This plate closes the top of a quadcopter's centre frame. Datum: its centre, underside at z = 0, x forward.

- Four arms leave at 45, 135, 225 and 315 degrees. Each is held by two clamp blocks, 8 mm thick, at radii 88 and 122, with M3 bolts 19 mm either side of the arm's axis.
- M3 screws also enter pillars at (±96, ±38), leg blocks at (±41, ±103.5) and cover blocks at (±98, ±10).
- M4 cap heads, 7 mm across, stand on the leg blocks at (±36, ±98) and (±36, ±109) and rise past the plate.
- The flight controller, 64 × 42 mm at the centre, rises 4.5 mm above the datum. Its cables need hand access.
- The cover leaves 110 mm at the ends (|y| under 45), 116 at the sides and 140 toward the arms.

At full thrust each arm pushes inward with 0.9 kN. We need 200 a year.

The controller stands higher than the plate, so the plate has to be a ring, and the arms' push has to travel round it. With 0.9 kN at each corner, every side of the ring carries 0.9 / √2 = 0.64 kN. The end strips are the narrowest, 20 mm wide. Less a 3.4 mm hole, at 2 mm thick, that is 33 mm² and 19 MPa, before the ring's own bending. I choose 7075-T6 to leave room for that bending.

The part is flat, so it is laser-cut, deburred and anodised. The opening is 164 mm across with its corners cut off, which leaves material over the inner arm clamps. Between each arm's two clamps, where nothing bears, an 18 × 24 mm window saves weight.

M3 holes are 3.4 mm. The eight holes round the M4 heads are there so that those screws pull on the leg blocks and not on this plate. ISO 4762 lets a knurled M4 head measure 7.22 mm, so in a 7.2 mm hole the largest would be 0.02 mm too large and catch on the plate. I make these eight holes 7.6 mm, which clears that head by 0.19 mm all round and still leaves 1.2 mm to the plate's edge.

The model, in CadQuery:

```python
"""Top plate."""

import math

import cadquery as cq

CLEAR3 = 3.4
PLATE_T = 2
ARM_ANGLES = (45, 135, 225, 315)
CLAMP_R = (88, 122)
CLAMP_BOLT = 19
BLOCK_SCREW_X = 98
BLOCK_SCREW_Y = 10
DECK_PLAN = [(102, 52, 6), (112, 78, 4), (76, 114, 4)]
DECK_OPENING = (164, 164, 58)
PILLAR = (96, 38)
HEAD_SCREW_X = 36
HEAD_ROWS = (109, 98)
HEAD_SCREW_ROOM = 7.6  # a knurled M4 head measures up to 7.22
LEG_BLOCK_HOLES = (-2, 3)


def four(x, y):
    return [(x, y), (-x, y), (-x, -y), (x, -y)]


def rounded_plan(quarter):
    """A plate whose outline is symmetric both ways, from the (x, y, radius) corners of one quarter."""
    half = quarter + [(-x, y, r) for x, y, r in reversed(quarter)]
    corners = half + [(-x, -y, r) for x, y, r in half]
    plan = cq.Workplane("XY").polyline([c[:2] for c in corners]).close().extrude(PLATE_T)
    for x, y, r in corners:
        plan = plan.edges(cq.selectors.NearestToPointSelector((x, y, PLATE_T / 2))).fillet(r)
    return plan


def turned(x, y, angle):
    a = math.radians(angle)
    return (x * math.cos(a) - y * math.sin(a), x * math.sin(a) + y * math.cos(a))


HEAD_MOUNTS = [p for y in HEAD_ROWS for p in four(HEAD_SCREW_X, y)]
CLAMP_BOLTS = [turned(r, y, a) for a in ARM_ANGLES for r in CLAMP_R for y in (CLAMP_BOLT, -CLAMP_BOLT)]
LEG_BLOCK_AT = (HEAD_SCREW_X - LEG_BLOCK_HOLES[0], sum(HEAD_ROWS) / 2)
PILLAR_PLACES = four(*PILLAR) + four(LEG_BLOCK_AT[0] + LEG_BLOCK_HOLES[1], LEG_BLOCK_AT[1])

wide, deep, corner = DECK_OPENING
opening = rounded_plan([(wide / 2, deep / 2 - corner, 8), (wide / 2 - corner, deep / 2, 8)])
arm_windows = (
    cq.Workplane("XY")
    .polarArray(sum(CLAMP_R) / 2, 45, 360, 4)
    .rect(18, 24)
    .extrude(PLATE_T)
    .edges("|Z")
    .fillet(5)
)

plate = (
    rounded_plan(DECK_PLAN)
    .cut(opening)
    .cut(arm_windows)
    .faces(">Z")
    .workplane(origin=(0, 0, 0))
    .pushPoints(HEAD_MOUNTS)
    .hole(HEAD_SCREW_ROOM)
    .pushPoints(CLAMP_BOLTS + PILLAR_PLACES + four(BLOCK_SCREW_X, BLOCK_SCREW_Y))
    .hole(CLEAR3)
)

result = plate
```
